- Sets the drag of a film reel by squeezing a spring, which presses the reel's hub on a felt brake. The operator turns it with the fingers.
- Datum: the hub's front end.
- Fixed spindle on the reel's axis, threaded M8, ending 13 mm in front of the datum.
- The spring stands in a 20 mm bore in the hub. It is 17 mm outside, of 1.4 mm wire, with a rate of 2.9 N/mm. Unloaded it ends 6 mm in front of the datum; the usual setting is 1 mm in front, which gives 14 N and about 0.05 N m of drag.
- A bronze thrust washer lies between the spring and the hub. As film is drawn off, the hub turns clockwise, seen from the front.
- It must be possible to squeeze the spring at least 3 mm further.
- For a new roll, a ring nut with an M30 x 1.5 thread comes off forwards over this part, whose setting must not change.
- Clean indoor air. One per machine, 60 a year.

The ring nut has to pass over this nut, and an M30 x 1.5 thread is only 28.4 mm wide inside. The grip is therefore 28 mm across: as large as will pass, so film can be changed without touching the brake.

Behind the grip is an 18 mm nose, 3 mm long, which presses on the spring and fits into the hub's 20 mm bore. At the usual setting the grip stands 4 mm in front of the hub, and that is the travel left for more drag. Without the nose the grip would meet the hub after 1 mm.

One turn moves the nut 1.25 mm and changes the force by 3.6 N, fine enough to set by feel. Turning it against 14 N takes, at a friction of 0.15, about 12 N mm in the thread and 14 x 0.15 x 7.8 = 16 N mm on the spring. That is 28 N mm, to which the set screw described below adds 30. The sum is 58 N mm, or about 4 N at the rim, so the grip is plain and 8 mm wide.

A nylon-tipped set screw holds the setting. The turning hub can drag on the spring with the same 16 N mm, in the direction that tightens the nut, and the thread alone resists with only 12, so without the screw the drag could creep up by itself. The screw sits in an M4 hole, tapped from the middle of the grip's rim through to the thread; it is 6 mm long and stays below the rim. Tightened until the nut takes 30 N mm to turn without the spring, it holds with 42 N mm against 16.

Nut and thread are turned from aluminium bar in one go. The M4 hole is then drilled and tapped from the side, and both its ends are cleared of burrs, which would catch the spindle or the ring nut. The load is far too small to need steel. A 1 mm chamfer on the grip's front edge spares the fingers, and one of 0.3 mm on the nose leads it into the hub's bore. The one on the nose is small because the 17 mm spring presses there: it leaves a flat 17.4 mm across, where 1 mm would leave 16 mm and the spring could slide onto the slope.

CAD program (OpenSCAD, mm):

```openscad
// Brake nut.

$fn = 96;

hole = 8;
edge = 1;
nose_edge = 0.3;  // leaves a flat for the 17 mm spring
collar = [18, 3];  // diameter, length
head = [28, 8];
lock = 4;  // M4, for a nylon-tipped set screw

height = collar[1] + head[1];

// Revolved about z, with a through hole and chamfered ends.
// z = 0 is the nose's end, 1 mm in front of the hub at the usual setting; z points forwards.
module brake_nut() {
    difference() {
        rotate_extrude()
            polygon([
                [hole / 2, 0],
                [collar[0] / 2 - nose_edge, 0],
                [collar[0] / 2, nose_edge],
                [collar[0] / 2, collar[1]],
                [head[0] / 2, collar[1]],
                [head[0] / 2, height - edge],
                [head[0] / 2 - edge, height],
                [hole / 2, height]
            ]);
        // The set screw's hole, from the thread out through the rim.
        translate([0, 0, collar[1] + head[1] / 2])
            rotate([0, 90, 0])
                cylinder(d = lock, h = head[0] / 2 + 1);
    }
}

brake_nut();
```
